A circuit board in a robot joint has to shed about 2.5 W from its underside into the motor case below, and a brake is in the way. Bridge the two.

Heights run from the case's end face, distances from the joint's axis along your piece's centre line. The brake is 76 mm across and 15 high, and one of its screw heads reaches 18 high at 33.5 out and 6 to the side. Further in, an encoder ring and its hub's flange, both 56 mm across, spin with the motor, between 16.6 and 21.5 high. The board's underside is at 23. A soft pad, 16 × 34 × 1.5 mm, of 5 W/mK, goes between, centred at 37.5 out, and wants squeezing to 1.2.

The case is 100 mm across, with two M3 threads, 7 deep, at 42.5 out, 13 either side. Keep clear of two 4.5 mm key paths at radius 51, 15° either side of the centre line. 6,000 a year.

The way round the brake is an upright foot with a shelf on top, an L that is the same all along. That suits an extruded bar of 6063-T6, which conducts at about 200 W/mK, sawn to 35 mm and drilled.

The height is 23 − 1.2 = 21.8 mm, which sets the pad's squeeze. The foot runs from 38.5 to 46.5 mm out: 0.5 mm off the brake on one side and 0.5 mm off the key paths on the other. The shelf is 3.3 mm thick, and its underside at 18.5 clears the screw head by 0.5. Its tip, at 29 out, stops 1 mm short of the spinning ring.

Less the two screw recesses, the pad touches about 490 mm². At 2.5 W it drops 0.0012 / (5 × 0.00049) × 2.5 = 1.2 K, and the foot about 1 K more, so thicker metal would gain little.

Two M3 screws sit in 6 mm counterbores, deep enough that their heads stay well below the pad.

The part in build123d (millimetres):

```python
"""Heat spreader. It stands in thermal paste on the motor case, and reaches over the brake to the pad under a large board's switches."""

from build123d import *

CLOSE_PLAY = 0.01
PRESS = 0.01
CLEARANCE = {2.5: 2.9, 3: 3.4, 4: 4.5, 5: 5.5, 8: 9}
CAP_HEAD = {2.5: (4.5, 2), 3: (5.5, 2.5), 4: (7, 3)}  # ISO 4762: head, key
CAP_SEAT = 0.6
CAP_LIP = 1.2
CAP_BOSS = 1.6
CAP_CLEAR = 0.15
GASKET_ROOM = 1
SEAM_GLAND = 1.3
CARRIER_FLANGE = 2.5
REGISTER = 2
RIM_NOTCH = 6
BOARD = 1.6
READER = (4, 4, 0.9)
READER_GAP = 0.6
RING = 2.9
BRIDGE_PILLAR = 8
HOLE_ANGLE = 15
SPREADER_LENGTH = 35
SPREADER_X = (29, 38.5, 46.5)
SPREADER_SHELF = 3.3
SPREADER_HOLES, SPREADER_GRIP, SPREADER_SCREW = [(42.5, -13), (42.5, 13)], 14, (3, 20)
THERMAL_GAP = 1.2


class JointSize:
    """One size of joint. The spreader uses only its pillar, the board's height over the motor case.

    The spreader's own z runs up from the case's end face, and its x outward from the joint's axis.
    """

    def __init__(self, **sizes):
        vars(self).update(sizes)
        self.z_brim = self.flange - self.recess
        self.z_outer = self.z_brim + self.brim
        self.z_heads = self.z_outer + self.bearing_width
        self.z_spline = self.z_heads + 1
        self.z_chamber = self.z_heads + self.screw + 1
        self.z_carrier = self.z_spline + self.spline_width
        self.z_web = self.z_carrier + CARRIER_FLANGE
        self.z_motor = self.z_web + self.web
        self.z_floor = self.z_motor + REGISTER
        self.z_collar = self.z_carrier - 0.7
        self.z_cam = self.z_collar - self.cam_length
        self.z_key = self.z_cam + self.cam_length / 2
        self.z_front = self.z_carrier + self.motor_seal[2] + 1
        self.z_stack = self.z_motor + self.screw + 1 + self.winding
        self.z_roof = self.z_stack + self.stack + self.winding + 1
        self.z_brake = self.z_roof + self.roof
        self.z_spring = self.z_brake - self.lip - self.spring[3]
        self.z_rear = self.z_spring - self.rear[2]
        self.z_end = self.z_brake + self.brake_length - 1.5
        self.z_board = self.z_brake + self.pillar
        self.z_ring = self.z_board - READER[2] - READER_GAP - RING
        self.z_bridge = self.z_board + BOARD + BRIDGE_PILLAR
        self.z_rim = self.height + CAP_CLEAR
        self.z_seat = self.height - CAP_SEAT
        self.z_gasket = self.z_seat - GASKET_ROOM
        self.z_tube = 1 - self.recess
        self.z_nose = self.z_tube + self.tube_seat + 0.8
        self.z_hub = self.z_nose + 1 + self.nose_seal[2]
        self.cup_bore = self.teeth_d - 4 * self.cup_wall
        self.lead_r = self.stator_d / 2 - 5
        self.pin_angle = HOLE_ANGLE + 180 / self.screws
        self.z_pin = self.z_web + self.spline_pin[2] - self.spline_pin[1]
        self.pin_room = self.z_carrier - self.z_pin + 0.5
        self.guide_room = self.guide[1] - self.guide[2] + 1.5
        self.screw_reach = self.output_screw - self.z_heads - self.recess
        self.spline_bore = self.spline_d - CLOSE_PLAY - PRESS
        self.flute_pcd = self.output_pcd - self.key_way + self.flute
        self.rim_notch_pcd = self.output_pcd + self.key_way - RIM_NOTCH
        self.flange_pcd = self.gear_d - 10
        self.flange_pin_angle = self.pin_angle + 180 + 360 / self.screws
        self.seam_groove_d = self.gear_d + 2 * SEAM_GLAND
        self.chamber_d = self.gear_d + 0.5
        self.seat_d = self.d - 2 * CAP_LIP
        self.skirt_d = self.mouth_d - 1
        self.boss = CLEARANCE[self.cap_screw] + 2 * CAP_BOSS


LARGE = JointSize(
    name="Large", axes=(0, 1, 2), d=116, height=135.5, branch_z=73.5, branch_d=115.5, branch_x=65, blend=6,
    cap_d=116, cap_edge=2, cap_height=4, plate_d=94, cap_pcd=107, cap_screw=3,
    wall=4.5, mouth_d=101, rim=11, port_d=94, web=6, web_bore=64, recess=3, flange=3,  # housing
    frame=25, gear_d=110, brim=4, brim_bore=88, cup_wall=0.6, teeth_d=63.5, spline_d=85, spline_width=10,  # gear
    bearing_bore=68, race_d=89, bearing_width=21, cam_length=15, cam_hub=40,
    screw=4, screws=12, output_pcd=102, spline_pcd=77, output_screw=35, spline_screw=25, flange_screw=(3, 10), branch_thread=15,
    key_way=4.5, way_angle=5, head_pocket=7.5, flute=10, spline_pin=(4, 12, 3), guide=(4, 40, 8),  # pins: size, length, pressed in by
    shaft_bore=21, key=(4, 10, 2.5), circlip=(28.6, 1.5, 5, 3.5), tube_bore=17, tube_seat=7, grommet=(6, 4),
    nose_seal=(25, 35, 4), motor_seal=(35, 42, 4), carrier_seal=67, seal_lead=2.5, front=(30, 42, 7), rear=(25, 37, 7), steady=(20, 27, 4),
    stator_d=85, stack=23, gap_d=63, rotor_bore=51, winding=5.5, bare_rim=2.2, slots=18, poles=20, spring=(31, 36.6, 0.4, 1.5),  # motor
    case_d=100, case_pcd=92, case_screw=55, roof=5, lip=1.5, slot=10,
    brake_d=76, brake_length=15, brake_pcd=68, brake_screw=(3, 20), brake_plate=2.5, brake_lead_angle=245,
    motor_ring=(42, 56), output_ring=36, reader_angles=(0, 0, 180), pillar=23, board_d=100, board_notch=14,
    plugs=dict(branch=(32, -26), branch_signals=(37, 11), shaft=(0, -43), shaft_signals=(-12, -22), wrist=(-12, -33), motor=(-29, 29), brake=(-31, -31)),
    power_wire="AWG16 PTFE flex", motor_wire="AWG16 PTFE flex",
    cuts=dict(tube=136, shaft=66, wrist=45, shaft_signals=40, port=50, branch=30, branch_signals=30, motor=62, brake=55),  # free lengths of wire
    gear_torque=87, gear_lasting=140, motor_torque=2.4, brake_torque=2, brake_watts=9, rated=135, peak=150, phase_amps=12, bus_amps=15)


def up(z):
    return Plane.XY.offset(z)


def sink(d, depth):
    """A flat-bottomed hole under each current location."""
    Cylinder(d / 2, depth, align=(Align.CENTER, Align.CENTER, Align.MAX), mode=Mode.SUBTRACT)


SPREADER_HEIGHT = LARGE.pillar - THERMAL_GAP


def spreader_section():
    (tip, inner, outer), under = SPREADER_X, SPREADER_HEIGHT - SPREADER_SHELF
    with BuildSketch(Plane.XZ) as section:
        Polygon((inner, 0), (outer, 0), (outer, SPREADER_HEIGHT), (tip, SPREADER_HEIGHT), (tip, under), (inner, under), align=None)
        fillet(section.vertices().sort_by_distance((inner, under, 0))[1:], 0.5)
        fillet(section.vertices().sort_by_distance((inner, under, 0))[0], 1.5)
    return section.sketch


with BuildPart() as spreader:
    extrude(spreader_section(), amount=SPREADER_LENGTH / 2, both=True)
    with Locations(up(SPREADER_HEIGHT)), Locations(*SPREADER_HOLES):
        sink(CAP_HEAD[SPREADER_SCREW[0]][0] + 0.5, SPREADER_HEIGHT - SPREADER_GRIP)
        sink(CLEARANCE[SPREADER_SCREW[0]], SPREADER_HEIGHT)

result = spreader.part
```
